- Purpose: guard the opening through which a robot's charging plug slides out, and keep rain out of the body wherever the plug stands.
- Datum: centre of the front cover's opening, on the cover's back face. The cover leans back 10°; the plug moves level.
- Cover: opening 70 wide × 89 high, with eight 3.4 mm holes at (±24, ±51) and (±42, ±32) along the face. The joint to its back face is bedded in flange sealant.
- Plug: 60 × 48 mm, axis 18.2 above the datum, 100 mm of travel.
- Behind: a foam pad, 74 × 62 and 5 thick, round the plug's rods. Its free face is 47.2 mm behind the datum, on the plug's axis.
- Dock sensor: M18 body, level, 26 below the datum, with a 24 mm nut behind.
- Load: foam pressure only.
- Outdoors, −10 to 60 °C, IP54.
- 200 per year.

The flange leans 10° while the plug runs level, so pocket and tunnel meet the flange askew. A mould that opens along the plug's axis would free both with straight cores, and only the eight screw holes would need slanting pins or drilling. Even so, 200 a year would not repay the mould. Sintered PA12 makes the shape in one piece, dyed black.

The flange is 96 × 115 and 10 mm thick, with eight 2.3 mm pilot holes for thread-forming screws. Behind it lies a pocket 20 mm deep whose 4 mm floor holds the dock sensor in an 18.5 mm hole.

From there a tunnel of 63 × 51 mm gives the plug 1.5 mm of play all round. It runs 48.7 mm back from the datum and so presses 1.5 mm into the foam. That closes the body at every plug position. Its 4 mm walls make a rim of 71 × 59, which lands wholly on the pad.

The part in CadQuery (millimetres):

```python
"""Plug well. Its tunnel holds the plug and ends on the guide's foam, so that the body is shut wherever the plug stands."""

import math
import cadquery as cq

GAP = 1


def grid(xs, ys):
    return [(x, y) for x in xs for y in ys]


def both(*values):
    return [s * v for v in values for s in (-1, 1)]


def slope(degrees):
    return math.tan(math.radians(degrees))


BAR = 20  # square cross members
TOP_BAR = (268, 245)
PLUG_Z = 277
PLUG = (60, 48, 26)
GUIDE_FLANGE, PLUG_FOAM, PLUG_SQUEEZE = (62, 5), 5, 1.5  # the guide's face, high and thick, and the foam on it close the well
GUIDE_FRONT = -TOP_BAR[0] - BAR / 2
HEM_Z = 169
FRONT_Y = -350
LEAN = 10
FRONT = cq.Plane((0, FRONT_Y, HEM_Z), (1, 0, 0), (0, -1, slope(LEAN)))
COVER = cq.Plane(FRONT.toWorldCoords((0, 0, GAP)), FRONT.xDir, FRONT.zDir)
WINDOW, WINDOW_V = (70, 89), 91
WELL_SCREWS = grid(both(24), both(51)) + grid(both(42), both(32))
WINDOW_CENTRE = COVER.toWorldCoords((0, WINDOW_V, 0))
WELL_DEEP, WELL_WALL, DOCK_SENSOR_V, PLUG_V = 20, 4, -26, PLUG_Z - WINDOW_CENTRE.z

WELL_LEVEL = cq.Plane((0, 0, 0), (1, 0, 0), (0, -slope(LEAN), 1))  # the plug's own direction, seen from the leaning front

wide, high = WINDOW
tunnel = GUIDE_FRONT - GUIDE_FLANGE[1] - PLUG_FOAM + PLUG_SQUEEZE - WINDOW_CENTRE.y

flange = cq.Workplane("XY").rect(wide + 26, high + 26).extrude(-10).edges("|Z").fillet(6)
tray = (
    cq.Workplane(WELL_LEVEL)
    .workplane(offset=-WELL_DEEP - WELL_WALL)
    .rect(wide + 6, high + 6)
    .extrude(40)
)
sleeve = (
    cq.Workplane(WELL_LEVEL)
    .moveTo(0, PLUG_V)
    .rect(PLUG[0] + 3 + 2 * WELL_WALL, PLUG[1] + 3 + 2 * WELL_WALL)
    .extrude(-tunnel)
)
above = cq.Workplane("XY").box(200, 200, 100, centered=(True, True, False))

pocket = cq.Workplane(WELL_LEVEL).workplane(offset=-WELL_DEEP).rect(wide, high - 1).extrude(40)
plug_hole = (
    cq.Workplane(WELL_LEVEL)
    .moveTo(0, PLUG_V)
    .rect(PLUG[0] + 3, PLUG[1] + 3)
    .extrude(tunnel, both=True)
)
sensor_hole = cq.Workplane(WELL_LEVEL).moveTo(0, DOCK_SENSOR_V).circle(18.5 / 2).extrude(-30)
screw_holes = cq.Workplane("XY").pushPoints(WELL_SCREWS).circle(2.3 / 2).extrude(-10)

well = (
    flange.union(tray)
    .union(sleeve)
    .cut(above)
    .cut(pocket)
    .cut(plug_hole)
    .cut(sensor_hole)
    .cut(screw_holes)
)

result = well
```
